Four terminals in a 380 V starter cabinet can be live while someone works beside them. They need a guard of their own that stays on when the outer shroud comes off. It must let the terminals be seen; 1,200 a year.

Datum: the neutral link's middle, on the face of the insulating board behind it; x right, y up, z forward.
- Links 20 × 55 mm at x = 0, 36, 72 and 108. Studs at y = ±20 reach z = 23, and their lugs y = ±46.
- Cables 7.5 mm thick leave up and down, with axes at z = 9.75.
- Two M4 standoffs, 25 high, at (18, −24) and (90, −24).
- A laminate strip 30 high and 5 thick lies on the board, out to x = ±124.

Room: x from −26 to 128, y up to 54, z up to 33. No opening may pass a 12 mm finger.

The guard has to close all sides of the live links and still be clear. I use flame-retardant polycarbonate, 2 mm thick, routed with a 2 mm cutter and folded hot into a shallow pan. That needs no mould. A laser would char the edges.

The pan runs from x = −19 to 127 and from y = −68 to 52, so the lugs lie wholly inside it. Its face rests on the standoffs, and the inside stays 2 mm clear of the studs. The walls end 0.5 mm short of the board, so the screws pull the face onto the standoffs and not the walls onto the board.

Cables pass the top and bottom walls in slots 9 mm wide, narrower than a finger. The slots are open to the rear, so the guard lifts straight off without a cable being undone. The left wall is notched where the laminate strip passes; the right one stands 1 mm beyond the strip's end.

The corners aren't glued. The gaps left between the folded walls are under 3 mm.

The part in build123d (millimetres):

```python
"""Supply cover. It boxes in the neutral and the three incoming links, has its own screws, takes a warning label (not drawn), and stays on when the shroud
comes off for the taps or the motor's cables. The links' middles are y = 0; the front of the face is z = 0, 27 in front of the board."""

from build123d import *

GUARD_T = 2  # the sheet's thickness
CLEAR = {3: 3.4, 4: 4.5, 5: 5.5, 6: 6.6, 8: 9}  # clearance holes by thread
BOARD_T = 5
TERMINAL_Z = 220
LINK_T = 3
LINK_PITCH = 36
LINK_COUNT = 7
LINKS = [(k - LINK_COUNT // 2) * LINK_PITCH for k in range(LINK_COUNT)]  # U, V, W, N, L1, L2, L3
NEUTRAL_X = LINKS[3]
SUPPLY_X = LINKS[4:]
CABLE_SLOT = 9
COMB_L = 248
COMB_H = 30
COMB_FLOOR = 3
SUPPLY_COVER_X, SUPPLY_COVER_Z = (-19, 127), (152, 272)  # under the shroud, over the links that stay live with the breaker open
STANDOFF_H = 25
STANDOFF_POINTS = [(x - LINK_PITCH / 2, -24) for x in SUPPLY_X[::2]]  # between the links, below their middles
LUGS = {16: dict(wide=12, reach=26, barrel=11, d=7.5, bore=5.5), 6: dict(wide=10, reach=21, barrel=8, d=5.5, bore=3.8),
        2.5: dict(wide=10, reach=19, barrel=7, d=4.3, bore=2.3)}  # cable lugs by mm2
CUT = Mode.SUBTRACT
RIGHT = [1, 0, 0]
BACK = [0, 1, 0]


def span(size, middle=0):
    return middle - size / 2, middle + size / 2


def block(x, y, z, mode=Mode.ADD):
    """A pad or pocket between two values on each axis."""
    with Locations((sum(x) / 2, sum(y) / 2, sum(z) / 2)):
        Box(abs(x[1] - x[0]), abs(y[1] - y[0]), abs(z[1] - z[0]), mode=mode)


def boss(d, z, places=((0, 0),), mode=Mode.ADD):
    """Round bosses or bores along z."""
    with Locations(*[(x, y, sum(z) / 2) for x, y in places]):
        Cylinder(d / 2, abs(z[1] - z[0]), mode=mode)


def folded(plane, path, t):
    """The section of a sheet t thick whose middle follows path, with square bends of inside radius t."""
    path = [Vector(*p) for p in path]
    ways = [(b - a).normalized() for a, b in zip(path, path[1:])]
    lefts = [Vector(-w.Y, w.X) * (t / 2) for w in ways]
    shifts = [lefts[0], *(a + b for a, b in zip(lefts, lefts[1:])), lefts[-1]]
    with BuildSketch(plane, mode=Mode.PRIVATE) as section:
        with BuildLine():
            Polyline(*[p + s for p, s in zip(path, shifts)], *[p - s for p, s in zip(path[::-1], shifts[::-1])], close=True)
        make_face()
        for p, s, a, b in zip(path[1:], shifts[1:], ways, ways[1:]):
            inward = s * a.cross(b).Z
            fillet(section.vertices().sort_by_distance(p + inward)[0], t)
            fillet(section.vertices().sort_by_distance(p - inward)[0], 2 * t)
    return section.sketch


def guard(x, y, deep, slots, closed):
    """A pan, folded hot, whose face lies on z = 0 between two x and two y, and whose walls close on the board, deep behind it.
    The cables pass the top wall, and the bottom wall of a closed pan, in slots that are open to the rear."""
    m, bend, wall, cables = GUARD_T / 2, 2 * GUARD_T, deep - 0.5, COMB_FLOOR + LINK_T + LUGS[16]["d"] / 2 - deep
    with BuildPart() as pan:
        for plane, way, (low, high), along, both in ((Plane.XZ.offset(-y[0] - bend), BACK, x, y, True), (Plane.YZ.offset(x[0] + bend), RIGHT, y, x, closed)):
            start = [(low + m, -wall), (low + m, -m)] if both else [(low + bend, -m)]
            extrude(folded(plane, [*start, (high - m, -m), (high - m, -wall)], GUARD_T), along[1] - along[0] - 2 * bend, dir=way)
        with BuildSketch(Plane.XZ.offset(-y[1])):
            with Locations(*[(at, cables - wall / 2) for at in slots]):
                SlotCenterToCenter(wall, CABLE_SLOT, rotation=90)
        extrude(amount=y[1] - y[0], mode=CUT)
    return pan.part


deep = STANDOFF_H + GUARD_T
pan = guard(SUPPLY_COVER_X, [z - TERMINAL_Z for z in SUPPLY_COVER_Z], deep, [NEUTRAL_X, *SUPPLY_X], closed=True)
with BuildPart() as cover:
    add(pan)
    block(span(COMB_L), span(COMB_H + 1), (-deep, BOARD_T + 0.5 - deep), CUT)
    boss(CLEAR[4], (0, -GUARD_T), STANDOFF_POINTS, CUT)

result = cover.part
```
